This shaft drives the rotor in a balancing machine. It turns at up to 1500 rpm with 60 N m, and its own unbalance would disturb the measurement. Positions x run from the headstock's rear face toward the rotor.

- **Bearings:** two 6210 (50 x 90 x 20), at x 12 to 32 and 466 to 486. A spacer tube parts their inner rings. An M50 x 1.5 lock nut, 14 wide, clamps the set from the rear.
- **Seals:** 45 x 62 x 8 at x -17 to -9, and 60 x 80 x 8 at x 493 to 501.
- **Belt pulley:** bore 38, from x -105 to -25, with a key 10 x 8 x 70. The belts pull sideways with 1500 N at x -80.
- **Drive flange:** bore 35, seated against a shoulder at x 506 on a length of 50, with a key 10 x 8 x 40.

Bearings, tube and nut go on from the rear. 40 spindles a year, for dry workshops.

Everything on this shaft has to run true, so I turn it from C45 bar and grind seats and seal lands between 60 degree centres. The same centres serve for balancing. It is 661 long.

- **Steps:** 38, 45 and 50 from the rear, up to a collar of 60. Bearings and spacer slide on from the tail, and the nut clamps them against the collar.
- **Bearing seats:** each reaches 15 under the spacer and centres it. Between them the shaft is 49, so the front bearing is pressed on only along the two ground seats.
- **Collar:** its rim is also the front seal's land.
- **Strength:** the grinding run-out beside the pulley, 37 in diameter, is the weakest place in bending. With a lever of 55 it sees 1500 x 55 / (π x 37³ / 32) = 17 MPa.
- **Front key:** 60 N m on a radius of 17.5 gives 3430 N. On 30 x 3 mm of key flank that is 38 MPa.
- **Run-outs:** 3 wide at the shoulders, so that wheel and thread tool can finish.

CAD program (build123d, mm):

```python
"""Spindle. Its axis is z here: the brief's x is z, from the same origin at the headstock's rear face."""

import math
from build123d import *

HEAD_L = 490
SPINDLE_FLANGE_T = 14
HOUSING_NOSE_X = HEAD_L + SPINDLE_FLANGE_T
MAIN_BORE = 50
MAIN_W = 20
FRONT_BEARING_X, REAR_BEARING_X = 466, 12
SEAT_LAP = 15  # the seats reach under the spacer and centre it
RELIEF_W, UNDERCUT = 3, 1  # run-outs of threads and ground seats
CENTRE_HOLE_D = 5  # 60 degrees, for grinding and balancing
FRONT_SEAL, REAR_SEAL = (60, 80, 8), (45, 62, 8)  # DIN 3760
NOSE_D, NOSE_X, NOSE_L = 35, HOUSING_NOSE_X + 2, 50  # keyed shaft 35
KEY_W = 10
KEY_H = 8
KEY_SEAT = 5
NOSE_KEY_L, TAIL_KEY_L = 40, 70
PULLEY_L = 80
PULLEY_BORE = 38
PULLEY_X = -25
LOCKNUT_B = 14  # width
PRESS = 0.01
PUSH_FIT = 0.015
X, Y, Z = Vector(1, 0, 0), Vector(0, 1, 0), Vector(0, 0, 1)
CUT = Mode.SUBTRACT


def facing(at, way, across=None):
    """The place whose z points along way."""
    way = Vector(way).normalized()
    return Plane(origin=at, x_dir=across if across is not None else (Y if abs(way.X) > 0.5 else X).project_to_plane(Plane((0, 0, 0), z_dir=way)), z_dir=way).location


def outline(points, plane=Plane.XY):
    """A face through corners; a third number rounds that corner."""
    with BuildSketch(plane) as sketch:
        with BuildLine():
            Polyline(*[p[:2] for p in points], close=True)
        make_face()
        for p in points:
            if len(p) > 2:
                fillet(sketch.vertices().sort_by_distance((*p[:2], 0))[0], p[2])
    return sketch.sketch


def turned(corners, mode=Mode.ADD):
    """A body of revolution about z through corners (diameter, z)."""
    revolve(outline([(d / 2, *rest) for d, *rest in corners], Plane.XZ), Axis.Z, mode=mode)


def undercut(d, shoulder, side):
    """Corners of the grinding wheel's run-out on one side of a shoulder, in rising z."""
    return [(d - UNDERCUT, shoulder), (d - UNDERCUT, shoulder + side * RELIEF_W), (d, shoulder + side * RELIEF_W)][::side]


KEY_PLACES = [facing((d / 2 - KEY_SEAT, 0, z), X, Z) for d, z in ((NOSE_D, NOSE_X + NOSE_L / 2), (PULLEY_BORE, PULLEY_X - PULLEY_L / 2))]
SPINDLE_XS = (PULLEY_X - PULLEY_L, NOSE_X + NOSE_L)
SPINDLE_THREAD_XS = (REAR_BEARING_X - LOCKNUT_B - 2, REAR_BEARING_X - 2)
SPINDLE_SEAT_XS = [(SPINDLE_THREAD_XS[1] + RELIEF_W, REAR_BEARING_X + MAIN_W + SEAT_LAP), (FRONT_BEARING_X - SEAT_LAP, FRONT_BEARING_X + MAIN_W - RELIEF_W)]

(tail, tip), (thread, relief), (rear, front), collar = SPINDLE_XS, SPINDLE_THREAD_XS, SPINDLE_SEAT_XS, FRONT_BEARING_X + MAIN_W
seat, pulley, nose, centre = MAIN_BORE + PRESS, PULLEY_BORE - PUSH_FIT, NOSE_D - PUSH_FIT, CENTRE_HOLE_D * math.cos(math.pi / 6)
with BuildPart() as spindle:
    turned([(0, tail + centre), (CENTRE_HOLE_D, tail), (pulley - 3, tail), (pulley, tail + 1.5), *undercut(pulley, PULLEY_X, -1),
            (REAR_SEAL[0] - 2, PULLEY_X), (REAR_SEAL[0], PULLEY_X + 3), *undercut(REAR_SEAL[0], thread, -1),
            (MAIN_BORE - 2, thread), (MAIN_BORE, thread + 1), (MAIN_BORE, relief), (MAIN_BORE - 2.3, relief), (MAIN_BORE - 2.3, rear[0]),  # thread M50 x 1.5
            (seat, rear[0]), (seat, rear[1]), (MAIN_BORE - 1, rear[1] + 3), (MAIN_BORE - 1, front[0] - 3), (seat, front[0]), (seat, front[1]),  # shaft seats 6210, k5
            (MAIN_BORE - 1, front[1]), (MAIN_BORE - 1, collar), (FRONT_SEAL[0] - 1, collar), (FRONT_SEAL[0], collar + 0.5), (FRONT_SEAL[0], NOSE_X - 3),
            (FRONT_SEAL[0] - 2, NOSE_X), *undercut(nose, NOSE_X, 1), (nose, tip - 1.5), (nose - 3, tip), (CENTRE_HOLE_D, tip), (0, tip - centre)])
    for place, length in zip(KEY_PLACES, (NOSE_KEY_L, TAIL_KEY_L)):
        with BuildSketch(Plane(place)):
            SlotOverall(length, KEY_W)
        extrude(amount=KEY_H, mode=CUT)

result = spindle.part
```
